A slider in a hand-worn haptic device runs by hand, dry, along a carbon rod of 3.5 mm; this part is its outer bearing.

Requirements, measured from the face where its seat opens:
- the seat is a 4.5 mm bore, 9 mm deep, in a nylon body; the part must stay in it and not slip through;
- in front of the face there is a slot 5.6 mm wide, where a brake lever comes within 2.5 mm when it is cocked;
- the lever's own hole round the rod is 3.8 mm, and while open it must not touch the rod;
- the lever is 5.2 mm wide, and its open jaw lies 5.1 to 14.1 mm in front of the face;
- beyond the lever the rod runs through a steady, a 3.6 mm hole in the same body, 14.1 to 18 mm in front of the face;
- the lever takes the finger's 106 N; this part only guides, at speeds up to about 0.5 m/s;
- no lubricant, since it is worn on the hand;
- 60 pieces a year.

Brass runs dry on carbon and turns cleanly, so the sleeve is C360, drilled, bored and parted off in one chucking.

The bore is 3.6 mm. That leaves 0.05 mm a side round the rod, against 0.15 in the lever's hole. Alone, the sleeve would let the rod tilt by 0.1 mm in 6, and stray about 0.26 mm at the far end of the open jaw. The steady has the same bore, and the two together hold the rod within 0.05 mm, which leaves 0.1 mm to a lever that stands in the middle of its slot. But a lever 5.2 mm wide can shift 0.2 mm sideways there, 0.1 mm more than that, and then it rubs on the rod. The slot is printed and can vary by 0.3 mm, so no one width of lever suits every body. The lever's designer is therefore asked to make it 6 mm wide, enough for a slot of 5.9 mm that lies 0.1 mm off the rod's middle, and to have it rubbed down on both sides to fit its own slot, until 0.05 mm is left on either side with its hole centred on the rod: it then shifts only 0.05 mm, and stays 0.05 mm clear. Rubbing takes off the lever's chamfers, so its edges are chamfered 0.3 mm again, since its rubber return ring lies round them. The sleeve needs no change for this. Outside it is 4.45 mm, for a thin film of glue in the seat. The wall is then only 0.43 mm, which is enough for a bonded liner that carries none of the grip.

A flange, 5.2 mm across and 1.6 long, stops it at the seat's face. It fits the slot as drawn and leaves at least 0.9 mm to the cocked lever. In a slot of only 5.3 mm that lies 0.1 mm off the rod's middle, the flange is 0.05 mm too wide on one side; there a flat 0.1 mm deep is filed on it before the sleeve is glued in. The whole sleeve is 6 mm long, with 4.4 mm in the seat, short enough for a boring bar of this small diameter. Both ends have 0.1 mm chamfers.

The part in CadQuery (millimetres):

```python
"""Guide sleeve. x = 0 is its end inside the seat; the seat's face is at x = 4.4, and the lever lies toward +x."""

import cadquery as cq

ROD_D = 3.5
GUIDE_D = ROD_D + 0.1               # bored in the sleeve, and drilled in the steady beyond the lever
SLEEVE_D = 4.45
SLEEVE_L = 6
SLEEVE_EDGE = 0.1
SLEEVE_FLANGE_D = 5.2
SLEEVE_FLANGE_L = 1.6


flange = (
    cq.Workplane("YZ", origin=(SLEEVE_L - SLEEVE_FLANGE_L, 0, 0))
    .circle(SLEEVE_FLANGE_D / 2)
    .extrude(SLEEVE_FLANGE_L)
)

sleeve = (
    cq.Workplane("YZ")
    .circle(SLEEVE_D / 2)
    .extrude(SLEEVE_L)
    .union(flange)
    .cut(cq.Workplane("YZ").circle(GUIDE_D / 2).extrude(SLEEVE_L))
    .faces("<X or >X")
    .edges()
    .chamfer(SLEEVE_EDGE)
)

result = sleeve
```
